A servo motor's encoder sits in an open room at the rear of a cast end shield, and this part closes it against dust, drips and kicks. From the shaft axis, the right half of the end shield's rim runs through (22, −53.8), (22, −47.8), (42.6, −30.3), (53.8, −30.3), (53.8, 21), (47.8, 21), (34, 39) and (34, 57) mm; the left half mirrors it. Six M4 threads lie at (±48, −24.5), (±28.4, 44) and (±9, −46.4). The encoder, 50 mm across, stands 1.7 mm out of the rim. A foam seal between the two needs a gap of 1.0 mm. The cover must be earthed, and may stand up to 8.5 mm behind the rim, where the motor's length of 225 mm from its mounting face ends. Yearly need: 5,000.

A flat sheet would foul the encoder and flex when kicked, so the cover is a dome on a thin flat rim, die cast in A380 with its screw holes.

The rim is 1.5 mm thick and follows the end shield's outline. The dome is 85 mm across at its foot, which leaves the heads of the lowest two screws about 1 mm of flat, and it rises 7.5 mm above the rim's underside. Its hollow is 5.8 mm deep, so with the 1.0 mm gap it clears the encoder by at least 4.6 mm. The curve stiffens a wall that is only 1.7 mm thick in the middle.

Round each screw a 6.4 mm pad stands 1 mm down to the casting. The six pads set the seal's squeeze. They are masked from paint, so they also earth the cover.

The part in OpenSCAD (millimetres):

```openscad
// Encoder cover. Z runs rearward on the shaft axis from the underside of the cover's rim, 1 mm behind the end shield's rim.

$fn = 96;
eps = 0.01;
ARC_STEPS = 12;                  // segments in each rounded corner

CLEAR_M4 = 4.5;
DRAFT = 2;
FLANGE_T = 12.2;
HOUSING_L = 170;
CHANNEL = 42.6;
JOINT_Z = FLANGE_T + HOUSING_L;
REAR_L = 34.3;
END_HALF = 53.8;
END_PAD = [21, -30.3];
END_FOOT = 22;
END_NECK = [34, 39];
END_CHAMFER = 47.8;
COVER_SCREWS = [for (p = [[48, -24.5], [28.4, 44], [9, -46.4]], s = [1, -1]) [s * p[0], p[1]]];
GASKET_GAP = 1;
COVER_PAD_D = 6.4;
COVER_T = 1.5;
COVER_TOP = 57;
DOME_D = 85;
DOME_FLAT = 50;
DOME_R = 45;
LENGTH = 225;                    // mounting face to rear end

height = LENGTH - JOINT_Z - REAR_L - GASKET_GAP;
rim = DOME_D / 2;
flat = DOME_FLAT / 2;

function unit(v) = v / norm(v);
function xy(p) = [p[0], p[1]];

// The corners of a right half, from the bottom up, and those of its mirror image.
function both_sides(half) = concat(
    half,
    [for (i = [len(half) - 1 : -1 : 0]) [-half[i][0], half[i][1], half[i][2]]]
);

// The points of one rounded corner, moved inward by inset.
function rounded(before, at, after, radius, inset) =
    let (
        back = unit(before - at),
        on = unit(after - at),
        half = acos(back * on) / 2,
        side = back[1] * on[0] - back[0] * on[1] > 0 ? 1 : -1,   // 1 outer corner, -1 inner corner
        centre = at + unit(back + on) * radius / sin(half),
        first = atan2(-back[1], -back[0]) - 90,
        turn = side * (180 - 2 * half)
    )
    [for (k = [0 : ARC_STEPS])
        let (a = first + turn * k / ARC_STEPS)
        centre + (side * radius - inset) * [cos(a), sin(a)]];

// Points of an anticlockwise outline through corners [x, y] or [x, y, radius]; an inset needs every corner rounded.
function outline(corners, inset = 0) =
    let (n = len(corners))
    [for (i = [0 : n - 1])
        let (c = corners[i])
        each len(c) > 2
            ? rounded(xy(corners[(i + n - 1) % n]), xy(c), xy(corners[(i + 1) % n]), c[2], inset)
            : [c]];

// Revolves corners [r, z] or [r, z, radius] about Z.
module turned(corners) {
    rotate_extrude($fn = 240) polygon(outline(corners));
}

// A prism from z = 0 that narrows upward by its draft. Its end faces are fans of triangles around the Z axis.
module drafted(corners, h, draft = DRAFT) {
    low = outline(corners);
    high = outline(corners, h * tan(draft));
    n = len(low);
    polyhedron(
        points = concat(
            [for (p = low) [p[0], p[1], 0]],
            [for (p = high) [p[0], p[1], h]],
            [[0, 0, 0], [0, 0, h]]
        ),
        faces = [for (i = [0 : n - 1])
            let (j = (i + 1) % n)
            each [
                [2 * n, i, j],
                [2 * n + 1, n + j, n + i],
                [i, n + i, n + j],
                [i, n + j, j]
            ]]
    );
}

// A round boss or core pin, d across at the height end and wider toward start.
module post(d, start, end, draft = DRAFT) {
    h = abs(end - start);
    wide = d / 2 + h * tan(draft);
    translate([0, 0, min(start, end)])
        cylinder(h = h, r1 = end > start ? wide : d / 2, r2 = end > start ? d / 2 : wide);
}

// The end shield's outline: a foot, a pad on each side, and a neck at the top.
function end_section(top) = both_sides([
    [END_FOOT, -END_HALF, 2],
    [END_FOOT, -END_CHAMFER, 2],
    [CHANNEL, END_PAD[1], 2],
    [END_HALF, END_PAD[1], 2],
    [END_HALF, END_PAD[0], 2],
    [END_CHAMFER, END_PAD[0], 2],
    [END_NECK[0], END_NECK[1], 2],
    [END_NECK[0], top, 2]
]);

module dome() {
    turned([
        [0, COVER_T - eps],
        [rim, COVER_T - eps],
        [rim, COVER_T],
        [rim - 2, COVER_T + 1.4, 3],
        [flat, height, DOME_R],
        [0, height]
    ]);
}

module dome_cavity() {
    turned([
        [0, -eps],
        [rim - 1, -eps],
        [rim - 1, 0],
        [rim - 2.8, 1.3, 2],
        [flat - 0.3, height - COVER_T - 0.2, DOME_R - COVER_T],
        [0, height - COVER_T - 0.2]
    ]);
}

module cover() {
    difference() {
        union() {
            drafted(end_section(COVER_TOP), COVER_T, 3);
            dome();
            for (p = COVER_SCREWS)
                translate(p) post(COVER_PAD_D, eps, -GASKET_GAP, 3);
        }
        dome_cavity();
        for (p = COVER_SCREWS)
            translate(p)
                post(CLEAR_M4 - 2 * eps * tan(DRAFT), -GASKET_GAP - eps, COVER_T + eps);
    }
}

cover();
```
